Our mower climbs wet grass on two driven wheels, and each needs a gripping outer surface. The wheel is glass-filled polypropylene. Its rim is 32 mm wide, with a radius of 112.3 mm at the inner face and 111.9 mm at the outer face. The finished diameter over the grip must be 245 mm, because speed and ride height depend on it.

The motor turns the wheel both ways with up to 9 N m, a pull of 73 N at the ground, and the wheel carries up to 70 N. The surface must not creep on the rim or come off sideways when the mower turns on the spot. It runs over soil, gravel and paving in all weathers. Stay within the rim's width. 80,000 a year.

The tread must never slip on the rim, so TPE is moulded straight onto the wheel. That bonds it over the full 32 mm width and saves gluing or stretching a loose tyre.

A band about 6 mm thick covers the rim, to a radius of 118 mm. Lugs rise another 4.5 mm to the 245 mm diameter. They are 6.4 mm wide at the crest and 9.6 mm at the root. Even if one lug takes the whole 73 N at its crest, its root of 9.6 × 15 mm sees 0.5 MPa in shear and, over the lever of 4.5 mm, 1.4 MPa in bending. A TPE for treads breaks at 5 MPa or more.

There are two rows of 30 lugs, one on each half of the width, set half a pitch apart. A new lug therefore meets the ground every 6°, which evens out pull and ride. The mould parts on the middle plane, where the rows meet. Each row tapers away from it and releases without slides. The pattern grips equally in both directions.

CAD program (CadQuery, mm):

```python
"""Tread."""

from math import atan2, cos, pi, sin, tan
import cadquery as cq

WHEEL_D = 245
WHEEL_WIDE = 32
LUGS = 30
TREAD_R = (112, 118)


def make_tread():
    inner, outer = TREAD_R
    part = (
        cq.Workplane("XZ")
        .polyline([
            (inner + 0.3, 0),
            (outer - 0.4, 0),
            (outer, WHEEL_WIDE / 2),
            (outer - 0.4, WHEEL_WIDE),
            (inner - 0.1, WHEEL_WIDE),
        ])
        .close()
        .revolve(360, (0, 0, 0), (0, 1, 0))
        .edges(cq.selectors.RadiusNthSelector(-2))
        .fillet(1.5)
    )

    # lug outline, its two outer corners rounded by 1
    root, tip = outer - 2, WHEEL_D / 2 - 0.03
    flank = atan2(5.5 - 3.2, tip - root)
    reach = 1 * tan((pi / 2 - flank) / 2)
    x, y = tip - reach * cos(flank), 3.2 + reach * sin(flank)
    upper = (
        cq.Workplane("XY", origin=(0, 0, WHEEL_WIDE / 2))
        .moveTo(root, -5.5)
        .lineTo(x, -y)
        .tangentArcPoint((tip, reach - 3.2), relative=False)
        .lineTo(tip, 3.2 - reach)
        .tangentArcPoint((x, y), relative=False)
        .lineTo(root, 5.5)
        .close()
        .extrude(WHEEL_WIDE / 2 - 0.8, taper=1.5)
    )
    lower = upper.mirror("XY", (0, 0, WHEEL_WIDE / 2))

    for side, turn in ((lower, 0), (upper, 180 / LUGS)):
        lug = side.val()
        lugs = (
            cq.Workplane("XY")
            .polarArray(0, turn, 360, LUGS)
            .eachpoint(lambda loc: lug.moved(loc))
        )
        part = part.union(lugs)
    return part


result = make_tread()
```
